We need something for the quadcopter to stand on under each motor: four per craft, 1,200 a year.

Datum is the underside of the arm, on the motor's axis. The arm is 2.5 mm thick with the motor on top. Four M2 button head screws (head 3.5 x 1.3 mm) come up from below on a 9 mm circle, 90 degrees apart. The motor's threads are 2 mm deep, and its winding starts 2.8 mm above its mounting face.

- The motor must stay hard against the arm even if your part is crushed or missing.
- Your part must come off without loosening the motor.
- Cable ties hang 3.85 mm below the arm nearby and must not scrape on concrete.
- A landing can put 57 N on one foot.

All screws must be reachable from below. Stay within a 20 mm circle.

A soft foot cushions the landing, so I mould it in TPU. At 6 mm high it leaves 2.15 mm under the cable ties.

A soft part must not sit in the motor's clamp. So two opposite screws pass through 3.7 mm holes, heads and all, and clamp the motor straight to the arm. The other two go through 2.2 mm holes and hold the foot by a 1 mm web. With M2 x 5 screws sunk 0.25 mm into that web, 5 - 0.75 - 2.5 = 1.75 mm of thread engages. With no foot at all the screw still ends 0.3 mm below the winding.

Four pockets, 4 mm wide, open downwards and out through the flank for heads and key. The body tapers from 14.6 mm at the arm to a 5.8 mm sole. Its flank and pockets have draft towards the ground, 1 degree at the least, so a plain two-part mould parting at the flat top face is enough.

The model, in build123d:

```python
"""Foot. Two screws hold it by its web; the other two pass through and clamp the motor hard to the arm.

z = 0 is the sole, on the ground; the brief's datum, the arm's underside, is at z = FOOT_H.
"""

import math
from build123d import *

M2_CLEAR = 2.2
HEAD_D = 3.5
FOOT_H = 6
MOTOR_PCD = 9
FOOT_D, FOOT_RIM, FOOT_SOLE_D, FOOT_WEB, FOOT_POCKET_D = 14.6, 2.4, 7, 1, 4
DRAFT = 1  # degrees, for the mould
SLOPE = math.tan(math.radians(DRAFT))


def outline(corners):
    """A face through (x, y, corner radius)."""
    with BuildSketch(mode=Mode.PRIVATE) as sketch:
        with BuildLine():
            Polyline(*[(x, y) for x, y, _ in corners], close=True)
        make_face()
        for x, y, radius in corners:
            if radius:
                fillet(sketch.vertices().sort_by_distance((x, y, 0))[0], radius)
    face = sketch.face()
    return face if face.normal_at().Z > 0 else -face


rim_foot = FOOT_D / 2 - FOOT_RIM * SLOPE
with BuildPart() as foot:
    with BuildSketch(Plane.XZ):
        add(outline([(0, 0, 0), (FOOT_SOLE_D / 2, 0, 1.5), (rim_foot, FOOT_H - FOOT_RIM, 0.8), (FOOT_D / 2, FOOT_H, 0), (0, FOOT_H, 0)]))
    revolve()
    with BuildSketch(Plane.XY.offset(FOOT_H - FOOT_WEB)):
        with PolarLocations(MOTOR_PCD / 2 + FOOT_POCKET_D / 2, 4):
            SlotCenterToCenter(FOOT_POCKET_D, FOOT_POCKET_D)
    extrude(amount=-FOOT_H, taper=-DRAFT, mode=Mode.SUBTRACT)
    with GridLocations(MOTOR_PCD, 0, 2, 1):
        Hole(M2_CLEAR / 2)
    with GridLocations(0, MOTOR_PCD, 1, 2):
        Hole(HEAD_D / 2 + 0.1)

result = foot.part
```
